The suction fan of our floor robot needs its front housing. Use the fan axis as datum, with z = 0 at the front, z pointing rearward and y up; x points to the outlet side.

The impeller runs at 11,000 rpm. It is 53.4 across at its widest, lies between z = 3.2 and 14.2, and draws air through a 26 mm eye at the front. A flat back plate closes the housing at z = 17 and brings three 2.2 screws, at (31.5, 7), (-35.5, 7) and (-22, -30.4). Air leaves sideways into a duct whose face is at x = 40.3, with an opening from y = -32.5 to -14 and z = 2.2 to 17.8.

In front is the dust bin's rear wall, leaning 1° with its top toward the fan, its face 4.15 ahead of z = 0 on the axis, with a 30 mm hole. A foam ring, 44 by 30 and 5 thick, seals between the two. Chassis ribs end 34.7 below the axis. Fingers must not reach the impeller when the bin is out. 30,000 a year.

Air leaving the impeller needs a passage that widens toward the outlet. I get it from a plain circle set off-centre: radius 32.5 outside, centred at (-2, -2), with 2 mm walls. The gap to the impeller is then under 1 mm at upper right and grows to more than 6 on the opposite side. The straight outlet ends at x = 40, just short of the duct.

The front is 2 thick inside the volute, so the impeller clears it by 1.2. The eye stays 26 across, closed by a grille with a 6 mm middle, six spokes of 1.4 and a ring across them, 15 mm inside and 17.8 outside. Spokes alone would leave openings of about 7.7 mm, which keep an adult's finger out but let a small child's through to the vanes: the test probe for under-threes is 5.6 mm thick. The ring leaves openings of about 4.1, and costs about 15% of the grille's open area. The grille is still to be tested with that probe.

Round the eye stands a seat, 46 across and tilted 1° like the bin's wall. It lies 0.75 ahead of z = 0, so the foam is squeezed evenly from 5 to 3.4.

ABS is enough for a few hundred pascals. One core forms the whole volute from the open back, and the outlet's edges lean 3° where the mould halves shut.

CAD program (build123d, mm):

```python
"""Fan scroll."""

from functools import cache
from math import radians, sqrt, tan
from build123d import *

DRAFT, RIB_DRAFT, SHUT_OFF = 1, 0.6, 3  # the last leans the edges along which a mould's halves shut on each other
CORNER = 1
PILOT = {2.2: 1.75, 2.6: 2.1, 2.9: 2.3}  # cored holes for thread-forming screws
FAN_T = 2
FAN_DEPTH = 17
EYE_D = 26
VOLUTE_AT, VOLUTE_R, FAN_SCREWS = (-2, -2), 32.5, [(31.5, 7), (-35.5, 7), (-22, -30.4)]
INLET_SEAL = (44, 30, 5)


def lean(height, angle=DRAFT):
    return height * tan(radians(angle))


def outline(points, r=0):
    """A polygon, its corners rounded by r or by a point's third number."""
    with BuildSketch() as s:
        with BuildLine():
            Polyline(*[p[:2] for p in points], close=True)
        make_face()
        for p in points:
            if radius := p[2] if len(p) > 2 else r:
                fillet(s.vertices().sort_by_distance((*p[:2], 0))[0], radius)
    return s.sketch


def panel(w, h, spots=((0, 0),), r=0):
    with BuildSketch() as s:
        with Locations(*spots):
            RectangleRounded(w, h, r) if r else Rectangle(w, h)
    return s.sketch


def span(x0, x1, y0, y1, r=0):
    return panel(abs(x1 - x0), abs(y1 - y0), [((x0 + x1) / 2, (y0 + y1) / 2)], r)


def discs(d, spots=((0, 0),)):
    with BuildSketch() as s:
        with Locations(*spots):
            Circle(d / 2)
    return s.sketch


def straight(sketch, z0, z1, mode=Mode.ADD, on=Plane.XY):
    extrude(on.location * Pos(Z=z0) * sketch, z1 - z0, dir=on.z_dir, mode=mode)


def taper(sketch, wide, narrow, angle=DRAFT):
    """The sketch at height wide, drawn in by the draft toward height narrow."""
    faces = [f if f.normal_at().Z > 0 else -f for f in sketch.faces()]
    solids = [Solid.extrude_taper(f, (0, 0, abs(narrow - wide)), angle) for f in faces]
    return [Pos(Z=wide) * (s if s.center().Z * (narrow - wide) > 0 else s.mirror(Plane.XY)) for s in solids]


def drafted(sketch, wide, narrow, angle=DRAFT, mode=Mode.ADD, on=Plane.XY):
    add([on.location * s for s in taper(sketch, wide, narrow, angle)], mode=mode)


def cones(spots, d, root, tip):
    cone = spun([(0, root), (d / 2 + lean(abs(tip - root), RIB_DRAFT), root), (d / 2, tip), (0, tip)])
    return [Pos(*spot) * cone for spot in spots]


def bosses(spots, d, root, tip, mode=Mode.ADD):
    """Round and drafted, d across at the tip."""
    add(cones(spots, d, root, tip), mode=mode)


def pins(spots, d, mouth, floor, lead_in=0.3, draft=0):
    """A drafted pin has its size 3 mm below the mouth."""
    way, r = (1 if floor > mouth else -1), d / 2 + lean(3, draft)
    pin = spun([(0, mouth), (r + lead_in, mouth), (r, mouth + way * lead_in), (r - lean(abs(floor - mouth), draft), floor), (0, floor)])
    return [Pos(*spot) * pin for spot in spots]


def holes(spots, d, mouth, floor, lead_in=0.3, draft=0):
    """Cored holes with a lead-in at the mouth."""
    add(pins(spots, d, mouth, floor, lead_in, draft), mode=Mode.SUBTRACT)


def pilots(spots, screw, mouth, floor):
    holes(spots, PILOT[screw], mouth, floor, draft=RIB_DRAFT)


def round_roots(part, z, way, r=CORNER):
    """Fillets where walls stand on the level z (way 1) or hang from it (way -1)."""
    walls = [face for face in part.faces() if way * (face.center().Z - z) > 0.05]
    fillet([edge for wall in walls for edge in wall.edges().filter_by_position(Axis.Z, z - 0.01, z + 0.01)], r)


def spun(profile):
    """A profile of (r, z) points, or a sketch of one, turned about Z."""
    sketch = outline(profile) if isinstance(profile, list) else profile
    return Solid.revolve(Plane.XZ.location * sketch.face(), 360, Axis.Z)


def volute_plan(grow=0, reach=40):
    (x, y), r = VOLUTE_AT, VOLUTE_R + grow
    with BuildSketch() as s:
        with BuildLine():
            tongue = (x + sqrt(r**2 - (grow - 10) ** 2), y - 10 + grow)
            ThreePointArc((x, y - r), (x - r, y), tongue)
            Polyline(tongue, (reach, tongue[1]), (reach, y - r), (x, y - r))
        make_face()
    return s.sketch


GASKET_SEAT = Pos(Z=-0.75) * Rot(X=DRAFT)  # it leans as the bin's wall does, and squeezes the foam by 32%


def scroll_outlet():
    y = VOLUTE_AT[1]
    return taper(span(35, 45, y - VOLUTE_R + FAN_T + 0.2, y - 10 - FAN_T - 0.2), FAN_DEPTH, FAN_T + CORNER, SHUT_OFF)


@cache
def make_fan_scroll():
    ring = discs(17.8) - discs(15)  # across the spokes, to keep a small child's finger from the vanes
    grille = discs(EYE_D) - discs(6) - [ring, *[Rot(Z=60 * k) * panel(EYE_D + 2, 1.4) for k in range(3)]]
    with BuildPart() as p:
        drafted(volute_plan(), FAN_DEPTH, 0, RIB_DRAFT)
        bosses(FAN_SCREWS, 5, FAN_DEPTH, 6)
        drafted(volute_plan(-FAN_T, 40 - FAN_T), FAN_DEPTH, FAN_T, RIB_DRAFT, Mode.SUBTRACT)
        round_roots(p, FAN_T, 1)
        add(scroll_outlet(), mode=Mode.SUBTRACT)
        straight(discs(INLET_SEAL[0] + 2), 0, 1.8, on=Plane(GASKET_SEAT))
        drafted(grille, -2, FAN_T, mode=Mode.SUBTRACT)
        pilots(FAN_SCREWS, 2.2, FAN_DEPTH, 7.6)
    return p.part


result = make_fan_scroll()
```
